- Caps the mouth of a telescope's fixed tube, guides the next tube, and turns a 0.5 mm line from outside into the gap between them.
- Datum: on the axis, 7 mm below the fixed tube's mouth. That tube is 25.4 mm outside and 23.8 mm inside; the sliding tube is 21 mm.
- Pulley: 8.2 mm across its rim, 2.9 mm wide, on a 2.5 × 10 mm steel pin, 15.25 mm off the axis at the datum's height. It reaches the gap through a slot in the fixed tube, 4 mm wide and 12 mm deep from the mouth. The line must not jump off when slack.
- The line comes up again opposite the pulley, inside the fixed tube's bore, and leaves outward to a point 16.8 mm off the axis, 22 mm above the datum when closed.
- An M4 key screw enters at the datum's height, a quarter turn from the pulley.
- Pulley load 250 N toward the foot. No oil. 12 a year.

Guide and pulley block can be one piece if it slides well dry, so I turn it from nylon. A mould would never pay for twelve.

The bore is 25.5 mm and ends in a shoulder on the tube's mouth, against which the pulley's load presses it. Above that a 3 mm lip guides the sliding tube at 21.3 mm; drawn tube varies by 0.1 mm either way outside, so it needs that play. Nylon swells in room air, which opens this free ring by about another 0.1 mm.

The pulley's rim reaches 19.35 mm from the axis, hence a rounded ridge 39 mm across. From there the collar tapers to 29.5 mm at both ends. The pulley's slot is 3 mm wide and ends 0.15 mm over the rim, so the line can pass neither beside it nor over it. The pin is pressed into a blind 2.42 mm hole and bears on 3.5 mm each side: 250/(2 × 3.5 × 2.42) = 15 MPa.

Opposite, a 2 mm groove curves outward over a 6 mm radius, and the line leaves over nylon, not over the tube's edge.

CAD program (CadQuery, mm):

```python
"""Outer collar."""

import math
import cadquery as cq

SMALL_BREAK = 0.3
BOND = 0.1  # play on the diameter of a bonded or pinned seat
TUBE_D, TUBE_WALL = (25.4, 21, 17, 13), 0.8  # the gaps leave the line room to run
TUBE_BORE = [d - 2 * TUBE_WALL for d in TUBE_D]
LIP_PLAY = 0.3
COLLAR_D, COLLAR_END_D, COLLAR_L, COLLAR_LIP, COLLAR_RIDGE_R = (39, 37, 35), (29.5, 26, 23), 20, 3, 6
KEY_AT = 90
KEY_THREAD = 4
SHEAVE_ROOT = 7
SHEAVE_DEPTH = 0.6
SHEAVE_PIN_D, SHEAVE_PIN_L, SHEAVE_PIN_GRIP = 2.5, 10, 0.08  # the grip of its reamed hole alone holds the pin
SHEAVE_SLOT, KEEPER_GAP = 3, 0.15  # the line can pass neither beside a sheave nor over its rim
NOTCH_R, NOTCH_ARC, NOTCH_IN = 6, 40, 0.25  # the line leaves a lip over a ramp, which begins inside the tube's bore
LINE_D = 0.5
LINE_HOLE = 2
LINE_OFF = 0.4  # from a tube's wall to the line, where it meets a sheave
RIDGE_BACK = COLLAR_L / 2 - COLLAR_LIP  # from a tube's mouth to its collar's ridge
SHEAVE_R, SHEAVE_PIN_HOLE = (SHEAVE_ROOT + LINE_D) / 2, SHEAVE_PIN_D - SHEAVE_PIN_GRIP


def polar(radius, degrees, z=0):
    return cq.Vector(radius * math.cos(math.radians(degrees)), radius * math.sin(math.radians(degrees)), z)


def sheave_rim(r):
    """The radius of a sheave's rim, where the line turns on r."""
    return r - LINE_D / 2 + SHEAVE_DEPTH


def radial(angle, z=0):
    """A plane on a tube's axis that looks outward; its x runs along the tube."""
    return cq.Plane(origin=(0, 0, z), xDir=(0, 0, 1), normal=polar(1, angle))


def pin_seat(x, z):
    """The floor of the blind hole into which a sheave's pin is pressed from +y."""
    return cq.Plane(origin=(x, -SHEAVE_PIN_L / 2, z), xDir=(1, 0, 0), normal=(0, 1, 0))


def collar_ridge(k):
    """The radius and height at which a collar's cones run into its rounded ridge."""
    centre, half = COLLAR_D[k] / 2 - COLLAR_RIDGE_R, COLLAR_L / 2
    rise = centre - COLLAR_END_D[k] / 2
    slope = math.atan2(rise, half) + math.asin(COLLAR_RIDGE_R / math.hypot(rise, half))
    return centre + COLLAR_RIDGE_R * math.cos(slope), COLLAR_RIDGE_R * math.sin(slope)


def collar_pin_x(k):
    return TUBE_BORE[k] / 2 - LINE_OFF + SHEAVE_R


def notch_x(k):
    """Where the ramp begins by which the line leaves the lip, across from the sheave. It rides on nylon there, clear of the tube's edge."""
    return NOTCH_IN - TUBE_BORE[k] / 2


def make_collar(k):
    """Sits on the mouth of tube k, with z = 0 at its ridge and its sheave at +x; its lip guides the next tube."""
    r, z = collar_ridge(k)
    half, end, seat, lip = COLLAR_L / 2, COLLAR_END_D[k] / 2, (TUBE_D[k] + BOND) / 2, (TUBE_D[k + 1] + LIP_PLAY) / 2
    mid = math.asin(z / COLLAR_RIDGE_R) / 2
    mid_r = COLLAR_D[k] / 2 - COLLAR_RIDGE_R + COLLAR_RIDGE_R * math.cos(mid)
    mid_z = COLLAR_RIDGE_R * math.sin(mid)
    collar = (
        cq.Workplane("XZ")
        .polyline([(r, z), (end, half), (lip, half), (lip, RIDGE_BACK), (seat, RIDGE_BACK), (seat, -half), (end, -half), (r, -z)])
        .threePointArc((mid_r, -mid_z), (COLLAR_D[k] / 2, 0))
        .threePointArc((mid_r, mid_z), (r, z))
        .close()
        .revolve(360, (0, 0), (0, 1), clean=False)
        .faces("<Z")
        .edges(cq.selectors.RadiusNthSelector(0))
        .chamfer(SMALL_BREAK)
    )
    # the slot is open to the outside
    slot = cq.Workplane("XY", origin=(0, 0, sheave_rim(SHEAVE_R) + KEEPER_GAP - COLLAR_L)).box(
        COLLAR_D[k], SHEAVE_SLOT, COLLAR_L, centered=(False, True, False)
    )
    pin_hole = cq.Workplane(pin_seat(collar_pin_x(k), 0)).circle(SHEAVE_PIN_HOLE / 2).extrude(COLLAR_D[k])
    key_hole = cq.Workplane(radial(KEY_AT)).circle(KEY_THREAD / 2).extrude(COLLAR_D[k])  # M4
    collar = collar.cut(slot, clean=False).cut(pin_hole, clean=False).cut(key_hole, clean=False)
    if k < 2:
        notch = (
            cq.Workplane("XY", origin=(notch_x(k), 0, RIDGE_BACK))
            .moveTo(LINE_HOLE, 0)
            .slot2D(2 * LINE_HOLE, LINE_HOLE)
            .revolve(NOTCH_ARC, (-NOTCH_R, 0), (-NOTCH_R, -1))
        )
        collar = collar.cut(notch, clean=False)
    return collar


result = make_collar(0)
```
